One soft ring makes the shut-off seal in a tyre valve core. It sits in a metal cup and is pulled up against a fixed seat. Heights are in mm above the cup's shelf.

- Cup: bore 3.3, wall 0.85 high, inside corner radius 0.2. The shelf is flat from 1.95 to 2.9 across.
- Pin: 1.1 shank through the middle. A collar 1.6 across holds the ring down, with its face at 0.75.
- Seat: a brass rim 1.85 to 2.7 across, edges rounded 0.15. It presses with 2.2 N in an empty tyre and 8 N at 14 bar.
- No air may pass between ring and pin.
- Must stay soft at -40 °C and survive 100 °C, with water present.
- 20 million a year.

Softness at -40 °C decides for silicone, at 55 Shore A. It lets more air diffuse through than nitrile does, which I accept for the cold.

The ring is 0.85 thick, so the collar at 0.75 squeezes it by 0.1 and it ends level with the cup's wall. At 3.3 across it fills the cup, and the wall keeps it from spreading under the seat. The hole is 0.9, stretched over the 1.1 shank so that it grips all round. The lower outside edge is rounded 0.2 to lie in the cup's corner.

I estimate that the seat sinks in 0.06 under 2.2 N and 0.15 at 14 bar. The first is only 7% of the thickness, so leakage at low pressure must be tested.

It is compression moulded. The mould parts at the top outer edge, so flash stays off the sealing band, and the even section fills easily.

CAD program (OpenSCAD, mm):

```openscad
// Seat washer.

$fn = 96;

washer_t = 0.85;
washer_hole = 0.9;  // stretched over the pin, so that no air passes along it
cup_d = 3.6;  // the cup's outside; less a wall on each side, it gives the 3.3 bore
cup_r = 0.35;
wall = 0.15;

module washer() {
    r = cup_d / 2 - wall;
    fillet_r = cup_r - wall;

    rotate_extrude()
        polygon(concat(
            [[washer_hole / 2, 0]],
            [for (i = [0 : 24])
                let (a = -90 + i * 90 / 24)
                [r - fillet_r + fillet_r * cos(a), fillet_r + fillet_r * sin(a)]],
            [[r, washer_t], [washer_hole / 2, washer_t]]
        ));
}

washer();
```
